- Steadies the free front end of a thin tube that carries a sensor's lead. The tube travels with a slide rod, and both enter a duct.
- Slide rod: 7.94 mm diameter. Tube: 5 mm diameter, parallel to the rod, 13 mm to one side and 12 mm higher.
- The two move together, so nothing slides in the stay.
- Room lengthways: 16 mm between the sensor's holder and a cylinder's nut when drawn back.
- Room in the duct: 59 mm bore. Its axis is 13 mm to the tube's side of the rod and 4 mm higher.
- Load: only the drag of a 3 mm lead. Stroke 150 mm, a few times a minute.
- 12 a year.

Only a light link between two parallel round parts is needed. A flat plate does it: 3.04 mm 6061 sheet, laser cut, tumbled to take off the sharp edges near the lead, and anodised.

The holes are √(13² + 12²) = 17.7 mm apart. The one for the rod is 8 mm, so the stay slips on with 0.06 mm to spare. The one for the tube is 5.1 mm, which leaves a thin gap for glue. The laser can leave either hole 0.1 mm small, and anodising closes it a little more, so after anodising an 8 mm reamer and a 5.1 mm drill are run through them. Both holes are then deburred by hand, as the lead comes out of the tube level with the stay's face. Gluing to the tube alone is enough, and the rod can still be drawn out.

The outline is a 13 mm wide slot shape, with 2.5 mm of metal round the rod. Its furthest point lies about 20 mm from the duct's axis, so it clears the 29.5 mm radius by 9 mm. The thin sheet takes little of the 16 mm lengthways.

The part in CadQuery (millimetres):

```python
"""Conduit stay. Steadies the conduit's front end on the slide rod.

Drawn lying flat: the rod's hole is at the origin, Z runs along the rod, and X points to the conduit, which is the thin tube.
"""

import math
import cadquery as cq

PROBE_SPREAD = 13
SLIDE_BUSH = (8, 12, 20)
LEAD_RISE = 12
CONDUIT_D = 5
LUG_SPAN = math.hypot(PROBE_SPREAD, LEAD_RISE)
STAY_W, STAY_T = 13, 3.04

stay = (
    cq.Workplane("XY")
    .center(LUG_SPAN / 2, 0)
    .slot2D(LUG_SPAN + STAY_W, STAY_W)
    .extrude(STAY_T)
    .faces(">Z")
    .workplane(origin=(0, 0, STAY_T))
    .hole(SLIDE_BUSH[0])
    .moveTo(LUG_SPAN, 0)
    .hole(CONDUIT_D + 0.1)
)

result = stay
```
